- Front shell of a small home rover; holds and aims its camera and three range sensors.
- Datum: centre line; y aft from the cover's front edge; z from the floor.
- Cover: front edge at y 0, wall 2, outside through (0, 88), (30.3, 88), (58.5, 80.7), (63.2, 60.6), (67.8, 58.2), (75.7, 55.5), (79.5, 48).
- Chassis plate: top at z 50, front edge R92.3 about y 54.5; M3 screws from below at (±37, −22.2), (±63, −3).
- Camera: board 25 x 24, holes 21 x 12.5 apart; barrel 7.4 across, 7.2 long, midway between the two lower holes, looking ahead at z 69.5. No tool reaches its upper holes.
- Range sensors: one ahead, one 30° to each side; holes 20 apart; the chip sits 2.5 above their line, stands 1 off the board and sees a 25° cone.
- The bumper's face comes back to y −42.8; stay behind it.
- Dog's home, 10 a year.

Sensor seats at three angles, and ten shells a year, call for powder printing in PA12. The part stands on its open back in the printer, and is then smoothed and painted.

The apron is a set of cones about one upright axis at y 54.5, which meets the corners of the cover's section with a 0.25 mm seam. Between (30.3, 88) and (58.5, 80.7) the cover is flat, but a bare cone bulges up to 0.32 mm past the straight line between its own corners. That is 0.07 mm more than the seam, so the two edges would butt there at y 0. The apron's last 1 mm is therefore cut flat along both slopes, 0.25 mm inside the cover's wall; this takes at most 0.32 mm off the apron's own 2 mm. A lip 1.5 long tucks under the cover. The front reaches y −39.7, 3.1 mm behind the pushed bumper.

A pod carries the camera. The barrel enters a 7.8 hole, two screws hold the board's lower holes, and pegs take the upper ones. Each side sensor lies 4.3 behind a flat pad, so its chip is 3.3 from the face. There the cone has spread by 3.3 x tan 12.5° = 0.7 mm each way, inside a window of 5 x 2.8. Hexagon pockets behind the boards keep the nuts from turning.

The part in CadQuery (millimetres):

```python
"""Nose."""

import math
import cadquery as cq

M2_5_CLEAR = 2.9
M3_INSERT, M2_INSERT = 4, 3  # holes for heat-set inserts
SHORT_INSERT_DEPTH = 4.4
PLAY, LEAD_IN = 0.25, 0.3  # seam between printed shells; chamfer of bores
DECK_PLAY, LIP_PLAY = 0.4, 0.5  # shells round the chassis plate; the nose's lip under the cover
HEX_PLAY = 0.3
DECK = 50
WALL = 2
HALF, SKIRT_Z, ROOF_Z = 79.5, 48, 88
SHOULDER, FLANK_FOOT, KNEE = (58.5, 80.7), (63.2, 60.6), (75.7, 55.5)
SECTION = [(0, ROOF_Z), (30.3, ROOF_Z), SHOULDER, FLANK_FOOT, (67.8, 58.2), KNEE, (HALF, SKIRT_Z)]
NOSE_Y, NOSE_RIM_Z, NOSE_LAP, NOSE_LIP, CREASE_R = 54.5, 48.4, 1.9, 1.5, 1.5
POD_FRONT, POD_TOP, POD_ROOF = -34, 85.75, 1.3
POD_FLANK = [(18.3, POD_FRONT), (22.2, -24.4), (29, -17.6)]
POD_CORNER_R, POD_STEP_R, POD_BLEND = 3.5, 1.6, 1
LENS_Z, LENS_HOLE = 69.5, 7.8
FRONT_WINDOW, FRONT_WINDOW_Z = (6, 3), 62.3
PAD_AT, PAD_TURN, PAD, PAD_DEPTH = (45.7, -13.3, 69), 30, (25, 13), 6
PAD_WINDOW, PAD_BLEND, PAD_EDGE_R = (5, 2.8), 0.6, 0.4
NOSE_SCREWS = [(s * x, y) for x, y in ((37, -22.2), (63, -3)) for s in (1, -1)]
NOSE_BOSS_R = 4
RANGE_HOLES, RANGE_EYE, RANGE_T, RANGE_SEAT_Y = 20, 2.5, 1, -29.3  # the VL53L0X board
CHEEK_SEAT, CHEEK_NUT = 4.3, (5, 2)  # from this seat the sensor's 25 degree cones clear the window
CHEEK_DEPTH = CHEEK_SEAT + RANGE_T + CHEEK_NUT[1]
CAMERA_HOLES = (21, 12.5)
CAMERA_SEAT_Y = -26.2
CAMERA_PEG = (2, 2.5)  # in its upper holes, where no tool has room under the roof
SIDES = (1, -1)


def inset(line, t, foot):
    """An outline that runs from the middle outward and down, moved inward by t and ended at the height foot."""
    ways = [(cq.Vector(b) - cq.Vector(a)).normalized() for a, b in zip(line, line[1:])]
    inward = [cq.Vector(w.y, -w.x) for w in ways]
    corners = [cq.Vector(p) + (m + n) * (t / (1 + m.dot(n))) for p, m, n in zip(line[1:], inward, inward[1:])]
    end = corners[-1] + ways[-1] * ((foot - corners[-1].y) / ways[-1].y)
    return [(0, line[0][1] - t), *((p.x, p.y) for p in corners), (end.x, foot)]


def both_halves(line):
    """A half outline that starts on the centre line, with its mirror image."""
    return [*line[:0:-1], *((-x, z) for x, z in line[1:])]


def turned(profile):
    """A half profile of radii and heights, revolved about z."""
    return cq.Workplane("XZ").polyline(profile).close().revolve(360, (0, 0, 0), (0, 1, 0)).val()


def insert_hole(d, depth):
    """A hole with a lead-in at its mouth, which lies at z = 0."""
    return turned([(0, 0), (d / 2 + LEAD_IN, 0), (d / 2, LEAD_IN), (d / 2, depth), (0, depth)])


def peg(d, length):
    """A locating peg with a tapered tip, which hangs from z = 0."""
    return turned([(0, 0), (d / 2, 0), (d / 2, 1 - length), (d / 2 - LEAD_IN, -length), (0, -length)])


def placed(shape, plane, points):
    """Copies of a shape at points of a plane."""
    return cq.Workplane(plane).pushPoints(points).eachpoint(lambda loc: shape.moved(loc), True)


def cheek(side):
    """The face of a range sensor's pad, z outward and y up."""
    c, s = math.cos(math.radians(PAD_TURN)), math.sin(math.radians(PAD_TURN))
    return cq.Plane((side * PAD_AT[0], *PAD_AT[1:]), (c, side * s, 0), (side * s, -c, 0))


def on_cheeks(tool):
    """A body drawn about the origin, set on both cheeks."""
    return cq.Workplane(obj=cq.Compound.makeCompound([tool.val().moved(cheek(s).location) for s in SIDES]))


def ahead(x, y, z):
    """A plane that looks forward, with its y up."""
    return cq.Plane((x, y, z), (1, 0, 0), (0, -1, 0))


NOSE_PROFILE = [(0, POD_TOP), *((math.hypot(x, NOSE_Y), z) for x, z in inset(SECTION, WALL + PLAY, NOSE_RIM_Z)[1:])]
DECK_FRONT_R = round(NOSE_PROFILE[-1][0] - NOSE_LAP, 1)
FRONT_RANGE = ahead(0, RANGE_SEAT_Y, FRONT_WINDOW_Z - RANGE_EYE)
CAMERA = ahead(0, CAMERA_SEAT_Y, LENS_Z)
RANGE_BOLTS = [(s * RANGE_HOLES / 2, 0) for s in SIDES]
CAMERA_BOLTS, CAMERA_PEGS = ([(s * CAMERA_HOLES[0] / 2, v) for s in SIDES] for v in (0, CAMERA_HOLES[1]))
SENSOR_SEATS = ((FRONT_RANGE, RANGE_BOLTS, 3.7), (CAMERA, CAMERA_BOLTS, 5))  # face, inserts, depth of their holes


def apron(t):
    """The cones of apron and cheeks as a solid, t inside the skin."""
    foot = (0, NOSE_RIM_Z - t)
    profile = inset(NOSE_PROFILE, t, NOSE_RIM_Z - t)
    section = cq.Sketch().polygon([foot, *profile[::-1], foot])
    if not t:
        creases = cq.selectors.BoxSelector((1, NOSE_RIM_Z + 1, -1), (200, POD_TOP - 1, 1))
        section = section.vertices(creases).fillet(CREASE_R).reset()
    cones = cq.Workplane("YZ", origin=(0, NOSE_Y, 0)).placeSketch(section).revolve(360, (0, 0, 0), (0, 1, 0))
    return cones.intersect(cq.Workplane("XZ", origin=(0, t, 0)).rect(400, 400).extrude(200))


def pod(t, top):
    """The camera pod from the deck up to the height top, t inside the skin."""
    (front_x, _), (mid_x, mid_y), (back_x, step_y) = POD_FLANK
    corner, middle, step = (front_x - 0.8 * t, POD_FRONT + t), (mid_x - 0.85 * t, mid_y + 0.55 * t), (back_x - t, step_y + 0.9 * t)
    body = (
        cq.Workplane(origin=(0, 0, DECK))
        .moveTo(*corner)
        .threePointArc(middle, step)
        .lineTo(step[0], t)
        .lineTo(-step[0], t)
        .lineTo(-step[0], step[1])
        .threePointArc((-middle[0], middle[1]), (-corner[0], corner[1]))
        .close()
        .extrude(top - DECK)
    )
    if not t:
        body = body.edges("|Z").edges(">>Y[-2]").fillet(POD_STEP_R)
        body = body.edges("|Z").edges("<Y").fillet(POD_CORNER_R)
    return body


def blended(body, tool, radius):
    """Two bodies in one, with a blend where their surfaces meet ahead of the seam."""
    surfaces = [part.shells().vals() for part in (body, tool)]

    def on_both(edge):
        middle = edge.positionAt(0.5)
        point = cq.Vertex.makeVertex(*middle.toTuple())
        return middle.y < -0.01 and all(min(shell.distance(point) for shell in shells) < 0.01 for shells in surfaces)

    return body.union(tool).edges().filter(on_both).fillet(radius)


def on_pod_rim(edge):
    """Whether an edge bounds the pod's roof."""
    middle = edge.positionAt(0.5)
    return middle.z > POD_TOP - 1e-4 and middle.y < -0.01 and abs(middle.x) < POD_FLANK[-1][0] + 0.01


def nose_skin():
    skin = blended(apron(0), pod(0, ROOF_Z + WALL), POD_BLEND)
    skin = skin.cut(cq.Workplane(origin=(0, 0, POD_TOP)).rect(400, 400).extrude(20))
    skin = skin.edges().filter(on_pod_rim).fillet(POD_BLEND)
    # sensor pads
    pad = cq.Workplane(origin=(0, 0, -PAD_DEPTH)).rect(*PAD).extrude(PAD_DEPTH + WALL).edges("|Z").fillet(PAD_BLEND)
    skin = blended(skin, on_cheeks(pad), PAD_BLEND)
    skin = skin.cut(on_cheeks(cq.Workplane().rect(PAD[0] + 2 * PAD_BLEND, PAD[1] + 2 * PAD_BLEND).extrude(WALL)))
    rims = [
        edge
        for s in SIDES
        for edge in skin.faces(cq.selectors.NearestToPointSelector(cheek(s).origin.toTuple())).edges().vals()
    ]
    return skin.newObject(rims).fillet(PAD_EDGE_R)


skin = nose_skin()
deck = cq.Workplane(origin=(0, 0, DECK))

room = apron(WALL).union(pod(WALL, POD_TOP - POD_ROOF))
room = room.cut(on_cheeks(cq.Workplane().rect(*PAD).extrude(-CHEEK_DEPTH)))  # seats of the range boards
room = room.cut(deck.pushPoints(NOSE_SCREWS).circle(NOSE_BOSS_R).extrude(12))
for seat, bolts, _ in SENSOR_SEATS:
    room = room.cut(cq.Workplane(seat).pushPoints(bolts).circle(M2_INSERT).extrude(8))
room = room.cut(cq.Workplane(CAMERA).pushPoints(CAMERA_PEGS).circle(M2_INSERT).extrude(8))

nose = skin.cut(room)

# flats along the roof's slopes, where the bare cone would close the seam
slope = [SECTION[1], *inset(SECTION, WALL + PLAY, DECK)[1:3], SHOULDER]
for s in SIDES:
    # the cone drops clear of this cut 1 ahead of the seam
    nose = nose.cut(cq.Workplane("XZ").polyline([(s * x, z) for x, z in slope]).close().extrude(WALL))

# the lip that tucks under the cover
lip = cq.Workplane("XZ").polyline(both_halves(inset(SECTION, WALL + LIP_PLAY, DECK))).close().extrude(-NOSE_LIP)
lip = lip.cut(
    cq.Workplane("XZ")
    .polyline(both_halves(inset(SECTION, WALL + LIP_PLAY + POD_ROOF, DECK - 1)))
    .close()
    .extrude(-NOSE_LIP)
)
nose = nose.union(lip)

# the rear bosses reach under the cover
nose = nose.union(deck.pushPoints(NOSE_SCREWS[2:]).circle(NOSE_BOSS_R).extrude(SHORT_INSERT_DEPTH))

# the rim laps over the chassis plate
nose = nose.cut(cq.Workplane(origin=(0, NOSE_Y, 0)).circle(DECK_FRONT_R + DECK_PLAY).extrude(DECK))

bolt_holes = cq.Workplane().pushPoints(RANGE_BOLTS).circle(M2_5_CLEAR / 2).extrude(CHEEK_DEPTH, both=True)
window = cq.Workplane(origin=(0, RANGE_EYE, 0)).box(*PAD_WINDOW, 2 * PAD_DEPTH)
chip_room = cq.Workplane(origin=(0, 1, -CHEEK_SEAT)).rect(13, 7).extrude(1.5)  # room for the sensor chip

# pockets of the range boards
floor, pocket = cq.Workplane(origin=(0, 0, -CHEEK_DEPTH)), CHEEK_DEPTH - CHEEK_SEAT
board_room = (
    floor.slot2D(RANGE_HOLES + 5 + HEX_PLAY, 5 + HEX_PLAY)
    .extrude(pocket)
    .union(floor.pushPoints([(0, -0.4)]).rect(14 + HEX_PLAY, 10.4 + HEX_PLAY).extrude(pocket))
    .union(floor.pushPoints([(0, -1)]).rect(RANGE_HOLES - CHEEK_NUT[0], PAD[1]).extrude(pocket))  # open below, for the lead
)

# pockets that keep the nuts from turning
nut_room = (
    floor.pushPoints(RANGE_BOLTS)
    .polygon(6, (CHEEK_NUT[0] + HEX_PLAY) / math.cos(math.pi / 6))
    .extrude(CHEEK_NUT[1] + PLAY)
)
for tool in (bolt_holes, window, chip_room, board_room, nut_room):
    nose = nose.cut(on_cheeks(tool))

nose = nose.cut(cq.Workplane(ahead(0, POD_FRONT, LENS_Z)).circle(LENS_HOLE / 2).extrude(1.5 * WALL, both=True))
nose = nose.cut(cq.Workplane(ahead(0, POD_FRONT, FRONT_WINDOW_Z)).box(*FRONT_WINDOW, 3 * WALL))
for seat, bolts, depth in SENSOR_SEATS:
    nose = nose.cut(placed(insert_hole(M2_INSERT, depth), seat, bolts))
nose = nose.union(placed(peg(*CAMERA_PEG), CAMERA, CAMERA_PEGS))
nose = nose.cut(placed(insert_hole(M3_INSERT, SHORT_INSERT_DEPTH), deck.plane, NOSE_SCREWS))

result = nose
```
